- Presses a friction ring against a sprocket and drives it, in a clutch that slips on overload.
- Datum: the face on the friction ring. The ring is 65 mm outside with a 35.3 mm bore, and needs a flat, bare metal face of Ra 1.6.
- On the opposite face, a disc spring 61 mm across pushes with its outer rim, up to 3.6 kN.
- The plate slides along a 34.95 mm barrel with two flats 30.6 mm apart, partly threaded M35 x 1.5. It must turn with the barrel.
- Torque: 27 N m, in both directions.
- Room: 75 mm across and 5 mm thick.
- Indoors and dry; 10,000 a year.

This is a flat disc with one shaped hole, so one die can pierce, shave and blank it from S355 plate. The narrowest web is (65 - 35.3) / 2 = 14.9 mm, over three times the 4.5 mm thickness, so it punches safely.

The hole copies the barrel: 35.3 mm round and 30.8 mm across the flats. That leaves 0.35 and 0.2 mm of play, enough to slide over the thread. Torque bears near the ends of the barrel's flats, 8.4 mm from their middle: 27 / (2 x 0.0084) = 1.6 kN on each side, spread over the thickness. The hole's corners have a 1 mm radius.

The outer edge on the spring side is rounded by 1 mm. The face stays flat to 63 mm across, so the spring's 61 mm rim still rests on flat metal. The plate is zinc plated against rust, then the friction face is ground bare, because soft zinc would smear into the ring.

The model, in OpenSCAD:

```openscad
// Pressure plate.

$fn = 192;

OUTER_D = 65;
THREAD_D = 35;
FLATS = 30.8;
FREE_BORE = THREAD_D + 0.3; // the plate slides over the barrel's thread
HOLE_CORNER = 1; // leaves the flats of the hole as wide as the barrel's
PLATE_T = 4.5;
PLATE_ROUND = 1;
eps = 0.01;

// Slides along the barrel, and turns with its flats.
module two_flat_hole(flats = FLATS) {
    offset(r = HOLE_CORNER) offset(delta = -HOLE_CORNER)
        intersection() {
            circle(d = FREE_BORE);
            square([OUTER_D, flats], center = true);
        }
}

// Half section, with the top outer edge rounded.
module plate_profile() {
    hull() {
        square([OUTER_D / 2, PLATE_T - PLATE_ROUND]);
        square([OUTER_D / 2 - PLATE_ROUND, PLATE_T]);
        translate([OUTER_D / 2 - PLATE_ROUND, PLATE_T - PLATE_ROUND])
            circle(PLATE_ROUND, $fn = 48);
    }
}

difference() {
    rotate_extrude() plate_profile();
    translate([0, 0, -eps])
        linear_extrude(PLATE_T + 2 * eps) two_flat_hole();
}
```
